- Needed: 100,000 a year, to cover a bench box of pipette tips that must stay visible.
- Datum: middle of the box's rim; y rearward, z up.
- Rim: 123 × 83 mm, corner radius 6.5. A lip 1.2 high stands on it, 1.3 inside the outline; cover it against drips.
- Tips reach z 30.5, and forward to y −33.5.
- Hinge: two 3 mm pins at x ±45, y 47.5, z 0, each 13.8 long between cheeks. Ledges 8.6 to 11.5 behind the axis and 3.8 to 3.0 below, tilted 15°, stop the lid at 115°.
- Latch, from the front face at y −41.5: box's barb at x 4.4, z 3.0, 0.2 off the face; box's bead at x −4.4, 0.7 proud, down to z −2.4.
- Loads: 20 N pull when shut; 3 N at the edge when open.
- At most 25 g, to keep the open box steady when it is knocked.
- Bears 121 °C steam, ethanol and bleach.

Weight decides the wall. At 1 mm the lid weighs 21 g; at 1.5 mm it would gain about 10 g and pass the limit. Natural medical PP bears the steam and lets the tips show, and injection moulding gives the hinge and latch in the same shot.

A depth of 35 mm leaves 3 mm over the tips under the gate dimple, where the top is lowest. The front inner edge swings 88 mm from the pins and the nearest tip stands 86.6 mm away, so it passes.

Each knuckle splits its work. Two forks 1.4 mm thick, with 3.1 mm mouths, slip over the pin and carry the load; their heels land flat on the tilted ledge. The clip between them has a 2.55 mm mouth and only keeps the lid on. Side pins in the mould form the 3.25 mm bores.

The hook overlaps the box's bead by 0.5 mm, with 0.15 mm of play when latched, so steam finds nothing strained to relax.

The part in FreeCAD (millimetres):

```python
"""Lid. Origin: the middle of the rim."""

import math
import FreeCAD as App
import Part
from FreeCAD import Vector

LENGTH, WIDTH, HEIGHT = 123, 83, 142  # outside, at the rim on which the lid lands
LID_DEPTH = 35
WALL = 1.5
LID_WALL = 1
BLEND = 0.35  # in inside corners
CORNER = 6.5
LID_EDGE = 4
TAPER = 4  # a side, from rim to floor
SLOPE = TAPER / HEIGHT
RIB_DRAFT = 0.5
SHUT_OFF = 3
LID_LEAD = 0.3
LID_DIMPLE, LID_DIMPLE_DEPTH = 6, 0.5  # sinks the lid's gate
HOOK_WIDTH = 8
HOOK_X = 4.4
HOOK_RISE = 5
HOOK_OUT = 2.8
LID_HOOK_ROOT, HOOK_GAP, WINDOW = 5, 1.1, 4.8
HOOK_TOP, HOOK_CHAMFER = 1.4, 0.6  # the thumb's land, and chamfers that guide the hooks past each other
BEAD, BEAD_WIDTH, BEAD_LAND = 0.7, 10, 2.4
OVERLAP, BARB_BACK, BARB_LAND, LATCH_PLAY = 0.5, 48, 0.4, 0.15  # latched, nothing is strained
BACK_RISE = 1 / math.tan(math.radians(BARB_BACK))
BARB_TIP, BARB_HEIGHT = BEAD - OVERLAP, BEAD_LAND + LATCH_PLAY + OVERLAP * BACK_RISE
OPEN = 115
HINGE_OFFSET = 6  # the pins lie behind the rear wall, level with the rim
HINGE_Y = WIDTH / 2 + HINGE_OFFSET
HINGE_X = 45
PIN = 3
BORE = 3.25
FORK, FORK_RADIUS, FORK_MOUTH, FORK_RUN = 1.4, 3.4, 3.1, 31
CLIP_WIDTH, CLIP_RADIUS, CLIP_MOUTH, CLIP_ARM, CLIP_GAP, MOUTH_LEAD = 8, 2.8, 2.55, 1.4, 1.2, 65  # each holds 16 N
KNUCKLE = CLIP_WIDTH + 2 * (CLIP_GAP + FORK)
LEDGE_BACK, LEDGE_DROP, LEDGE_WIDTH, LEDGE_TILT = 11.5, 3, 3, 15
LEDGE_REAR = Vector(LEDGE_BACK, -LEDGE_DROP, 0)
LEDGE_FRONT = LEDGE_REAR - App.Rotation(Vector(0, 0, 1), LEDGE_TILT).multVec(Vector(LEDGE_WIDTH, 0, 0))


def front(out, up):
    """A point in a section through the front edge of the rim: outward from it, and up."""
    return Vector(0, -WIDTH / 2 - out, up)


def rear(back, up):
    """A point in a section through the hinge: rearward from the pin's axis, and up from it."""
    return Vector(0, HINGE_Y + back, up)


def polygon(plane, points):
    """A closed section through points given in front or rear."""
    return Part.Face(Part.makePolygon([plane(*point) for point in points + points[:1]]))


def prism(section, reach):
    """A section extruded both ways along x."""
    return section.translated(Vector(-reach, 0, 0)).extrude(Vector(2 * reach, 0, 0))


def outline(inset=0, z=0):
    """The outline of the rim, or one inside it."""
    x, y = LENGTH / 2 - CORNER, WIDTH / 2 - CORNER
    arcs = [Part.makeCircle(CORNER - inset, Vector(cx, cy, z), Vector(0, 0, 1), start, start + 90)
            for cx, cy, start in ((x, y, 0), (-x, y, 90), (-x, -y, 180), (x, -y, 270))]
    edges = []
    for arc, following in zip(arcs, arcs[1:] + arcs[:1]):
        edges += [arc, Part.makeLine(arc.Vertexes[-1].Point, following.Vertexes[0].Point)]
    return Part.Wire(edges)


def tub(depth, edge, inset=0):
    """A drafted block that hangs from z = 0; inset: from the rim's outline."""
    x, y, taper = LENGTH / 2 - inset, WIDTH / 2 - inset, depth * SLOPE
    block = Part.makeWedge(-x, 0, -y, taper - y, taper - x, x, depth, y, y - taper, x - taper)
    block = block.rotated(Vector(0, 0, 0), Vector(1, 0, 0), -90)
    corners = [e for e in block.Edges if abs(e.CenterOfMass.z + depth / 2) < 0.001]
    block = block.makeFillet(CORNER - inset, corners)
    floor = [e for e in block.Edges if abs(e.CenterOfMass.z + depth) < 0.001]
    return block.makeFillet(edge, floor)


def lug(section, width, draft=RIB_DRAFT, widest=0):
    """A section given its width along x, as at z = 0, with sides that are drafted both ways from the height widest."""
    slope = math.tan(math.radians(draft))
    middle = width / 2 - widest * slope
    end = middle - LID_DEPTH * slope
    low, high = widest - LID_DEPTH, widest + LID_DEPTH
    points = [(middle, widest), (end, high), (-end, high), (-middle, widest), (-end, low), (end, low), (middle, widest)]
    block = Part.Face(Part.makePolygon([Vector(x, -WIDTH, z) for x, z in points])).extrude(Vector(0, 2 * WIDTH, 0))
    return block.common(prism(section, 2 * width)).Solids[0]


def window(root):
    """The tapered opening behind a hook, from its root up to the barb's back: the mould needs no slide for the barb."""
    section = polygon(front, [
        (0, 0), (-WALL, 0), (-WALL, -root), (HOOK_GAP + root * SLOPE / 2, -root), (HOOK_GAP, 0),
        (HOOK_GAP, BARB_HEIGHT - (HOOK_GAP - BARB_TIP) * BACK_RISE), (BARB_TIP, BARB_HEIGHT)])
    return lug(section, WINDOW, SHUT_OFF, -root)


def latch(root, sunk):
    """The hook and the bead of one half, side by side; root: how far the hook runs down the front wall; sunk: how far into it."""
    sides = Part.makePolygon([front(*point) for point in (
        (HOOK_GAP - BLEND, 0), (-sunk, 0), (-sunk, -root), (HOOK_OUT - root * SLOPE / 2, -root), (HOOK_OUT, 0),
        (HOOK_OUT - HOOK_RISE * SLOPE / 2, HOOK_RISE), (HOOK_GAP, HOOK_RISE), (HOOK_GAP, BLEND))])
    bulge = BLEND * (1 - math.sqrt(0.5))
    blend = Part.Arc(front(HOOK_GAP, BLEND), front(HOOK_GAP - bulge, bulge), front(HOOK_GAP - BLEND, 0)).toShape()
    tab = Part.Face(Part.Wire(sides.Edges + [blend]))
    barb = polygon(front, [(BARB_TIP, HOOK_GAP), (BARB_TIP + HOOK_GAP, HOOK_GAP),
                           (BARB_TIP + HOOK_GAP, HOOK_RISE), (BARB_TIP, HOOK_RISE)])
    hook = lug(tab, HOOK_WIDTH)
    hook = hook.makeChamfer(HOOK_CHAMFER, [e for e in hook.Edges if abs(e.CenterOfMass.z - HOOK_RISE) < 0.001
                                           and abs(e.CenterOfMass.x) > HOOK_WIDTH / 4])
    hook = hook.fuse(lug(barb, WINDOW, SHUT_OFF)).removeSplitter()
    hook = hook.cut(window(root))
    lead = polygon(front, [(BARB_TIP, BARB_HEIGHT + BARB_LAND), (HOOK_OUT - HOOK_TOP, HOOK_RISE), (BARB_TIP, HOOK_RISE)])  # lead-in
    hook = hook.cut(prism(lead, HOOK_WIDTH)).removeSplitter()
    bead = polygon(front, [(-sunk, 0), (-sunk, -BEAD_LAND - (BEAD + sunk) * BACK_RISE), (BEAD, -BEAD_LAND), (BEAD, 0)])
    return [hook.translated(Vector(HOOK_X, 0, 0)), lug(bead, BEAD_WIDTH).translated(Vector(-HOOK_X, 0, 0))]


def eye(radius, mouth):
    """The section of a fork's or the clip's head, with its mouth and the mouth's lead-in."""
    bottom = 2 * radius  # clear of the head
    flare = mouth / 2 + (bottom - PIN / 2) / math.tan(math.radians(MOUTH_LEAD))
    head = Part.Face(Part.Wire(Part.makeCircle(radius, rear(0, 0), Vector(-1, 0, 0))))
    opening = polygon(rear, [(-mouth / 2, 0), (-mouth / 2, -PIN / 2), (-flare, -bottom),
                             (flare, -bottom), (mouth / 2, -PIN / 2), (mouth / 2, 0)])
    return head.cut(opening).Faces[0]


root = -HINGE_OFFSET - LID_WALL / 2
opened = App.Rotation(Vector(0, 0, 1), OPEN)
heel = [opened.multVec(point) for point in (Vector(0, -FORK_RADIUS, 0), LEDGE_FRONT, LEDGE_REAR)]
fork_arm = polygon(rear, [(root, 0), (0, 0)] + [(point.x, point.y) for point in heel] + [(root - FORK_RUN * SLOPE, FORK_RUN)])
fork = lug(eye(FORK_RADIUS, FORK_MOUTH), FORK).fuse(lug(fork_arm, FORK)).removeSplitter()
clip_arm = polygon(rear, [(root, 0), (0, 0), (0, CLIP_ARM), (root, CLIP_ARM)])
clip = lug(eye(CLIP_RADIUS, CLIP_MOUTH), CLIP_WIDTH).fuse(lug(clip_arm, CLIP_WIDTH)).removeSplitter()
bore = Part.makeCylinder(BORE / 2, 2 * KNUCKLE, Vector(KNUCKLE, HINGE_Y, 0), Vector(-1, 0, 0))
fork_x = (KNUCKLE - FORK) / 2
knuckle = [part.cut(bore).removeSplitter() for part in (
    clip, fork.translated(Vector(-fork_x, 0, 0)), fork.translated(Vector(fork_x, 0, 0)))]

lid = tub(LID_DEPTH, LID_EDGE).cut(tub(LID_DEPTH - LID_WALL, LID_EDGE - LID_WALL, LID_WALL))
lid = lid.rotated(Vector(0, 0, 0), Vector(0, 1, 0), 180)
# lead-in over the lip
lead_inset = LID_WALL - LID_LEAD
lid = lid.cut(Part.makeLoft([outline(lead_inset), outline(lead_inset + LID_WALL * math.tan(math.radians(30)), LID_WALL)], True, True))
# gate dimple, with the wall kept even under it
lid = lid.fuse(Part.makeCone(LID_DIMPLE / 2, LID_DIMPLE / 2 + 2 * LID_WALL, 2 * LID_DIMPLE_DEPTH,
                             Vector(0, 0, LID_DEPTH - LID_WALL - LID_DIMPLE_DEPTH))).removeSplitter()
lid = lid.cut(Part.makeCone(LID_DIMPLE / 2 - LID_WALL, LID_DIMPLE / 2 + LID_WALL, 2 * LID_DIMPLE_DEPTH,
                            Vector(0, 0, LID_DEPTH - LID_DIMPLE_DEPTH)))
fittings = [part.rotated(Vector(0, 0, 0), Vector(0, 1, 0), 180) for part in latch(LID_HOOK_ROOT, LID_WALL / 2)]
for x in (-HINGE_X, HINGE_X):
    fittings += [part.translated(Vector(x, 0, 0)) for part in knuckle]
lid = lid.multiFuse(fittings).removeSplitter()

result = lid
Part.show(result)
```
